A water monitor turns on two worm drives, and the same wheel has to serve in both. Heights in mm from the worm's axis.
- Worm: polished steel, one start, right-handed, module 1.5, pitch diameter 21, lead angle 4.1°, pressure angle 14.5°; centre distance 51.1; ratio 54.
- Shaft: seat 69.94, with a round-ended key, 4 wide and 20 long, standing 1.5 proud at 0°. A ring stops the wheel at -15.5; a nut clamps it at +7.
- It passes through a housing bore of 85.
- Opposite the key a stop piece 5 thick lies from -15.3 to -10.3, its arc outside radius 38.2, its tab reaching in to 35.2. On one drive the tab spans 12° and must float 18° either way; on the other it spans 47.4° and may move 0.3° either way.
- 70 N m peak, greased.
- Our hobber feeds straight through only.
- 600 a year.

Phosphor bronze runs well on a polished steel worm and beds to it. That matters here: a straight-through hob cuts no throat, so contact begins as a point and widens as the wheel runs in. The teeth are hobbed at the worm's lead angle, 14 wide and 84.2 over the tips, which just passes the 85 bore.

The hub, 76 across, stays inside the stop piece's arc and runs down to the ring, so the nut clamps the whole wheel. One notch of 48°, 5.5 deep, suits both stop pieces: 12 + 2 × 18 for the floating tab, and 47.4 plus play for the other.

Over the keyway only 2 mm of rim are left under the teeth. A press fit would stretch it, so the 70 bore slides on. Should the key alone carry the peak, 70 N m / 35 mm = 2 kN bears on 16 × 1.5 mm: 83 MPa.

The model, in build123d:

```python
"""Worm wheel."""

import math
from build123d import *

KEY_W = 4
WHEEL_BORE = 70
KEYWAY_TO = WHEEL_BORE / 2 + 1.7
MODULE, WHEEL_TEETH, WHEEL_W, BACKLASH, PRESSURE_ANGLE = 1.5, 54, 14, 0.09, 14.5
WORM_PITCH_D = 21
LEAD_ANGLE = math.degrees(math.asin(MODULE / WORM_PITCH_D))
LEAD = math.pi * MODULE / math.cos(math.radians(LEAD_ANGLE))
WHEEL_PITCH_D = WHEEL_TEETH * LEAD / math.pi
WHEEL_D = WHEEL_PITCH_D + 2 * MODULE
WORM_Z = 46
HUB_D, HUB_FROM = 76, 30.5  # the wheel's hub
NOTCH_ANGLE = 24
NOTCH_DEEP = 5.5
UP = (Align.CENTER, Align.CENTER, Align.MIN)
HUB_END = HUB_FROM - WORM_Z
WHEEL_IN = [(WHEEL_BORE + 1, HUB_END), (WHEEL_BORE, HUB_END + 0.5), (WHEEL_BORE, WHEEL_W / 2)]


def polar(r, angle):
    return r * math.cos(math.radians(angle)), r * math.sin(math.radians(angle))


def half_section(outside, inside=None):
    """Half of a turned piece's section, from outlines of (diameter, z)."""
    inside = inside or [(0, outside[0][1]), (0, outside[-1][1])]
    with BuildSketch(Plane.XZ) as section:
        Polygon(*[(d / 2, z) for d, z in outside + inside[::-1]], align=None)
    return section.sketch


def sector(d, angle):
    """A slice of a disc that reaches the angle on both sides of -x."""
    with BuildSketch() as piece:
        Polygon((0, 0), *[polar(d, 180 + turn) for turn in (-angle, 0, angle)], align=None)
        Circle(d / 2, mode=Mode.INTERSECT)
    return piece.sketch


def gear_outline(module, teeth, backlash, helix=0, angle=20):
    """Involute teeth, one of them on +x."""
    slant = math.cos(math.radians(helix))
    pitch, pressure = module * teeth / slant / 2, math.atan(math.tan(math.radians(angle)) / slant)
    base, tip, root = pitch * math.cos(pressure), pitch + module, pitch - 1.25 * module
    involute = lambda a: math.tan(a) - a
    half = lambda r: math.degrees(math.pi / 2 / teeth - backlash / 2 / pitch + involute(pressure) - involute(math.acos(min(base / r, 1))))
    with BuildSketch() as outline:
        with BuildLine():
            for k in range(teeth):
                at, step = 360 * k / teeth, 360 / teeth
                ThreePointArc(*[polar(r, at - half(r)) for r in (root, pitch, tip)])
                ThreePointArc(polar(tip, at - half(tip)), polar(tip, at), polar(tip, at + half(tip)))
                ThreePointArc(*[polar(r, at + half(r)) for r in (tip, pitch, root)])
                Line(polar(root, at + half(root)), polar(root, at + step - half(root)))
        make_face()
    return outline.sketch


# The shop's hob cuts no throat: it goes straight through at the lead angle, and the bronze is run in on the polished worm
twist = math.degrees(WHEEL_W * math.tan(math.radians(LEAD_ANGLE)) / (WHEEL_PITCH_D / 2))
face = Location((0, 0, -WHEEL_W / 2), -twist / 2) * gear_outline(MODULE, WHEEL_TEETH, BACKLASH, LEAD_ANGLE, PRESSURE_ANGLE).face()
with BuildPart() as wheel:
    add(Solid.extrude_linear_with_rotation(face, (0, 0, -WHEEL_W / 2), (0, 0, WHEEL_W), twist))
    with Locations((0, 0, HUB_END)):
        Cylinder(HUB_D / 2, -HUB_END - WHEEL_W / 2, align=UP)
    revolve(half_section(WHEEL_IN), Axis.Z, mode=Mode.SUBTRACT)
    extrude(Pos(0, 0, HUB_END) * sector(WHEEL_D, NOTCH_ANGLE), NOTCH_DEEP, dir=(0, 0, 1), mode=Mode.SUBTRACT)
    Box(KEYWAY_TO, KEY_W, 4 * WHEEL_W, align=(Align.MIN, Align.CENTER, Align.CENTER), mode=Mode.SUBTRACT)

result = wheel.part
```
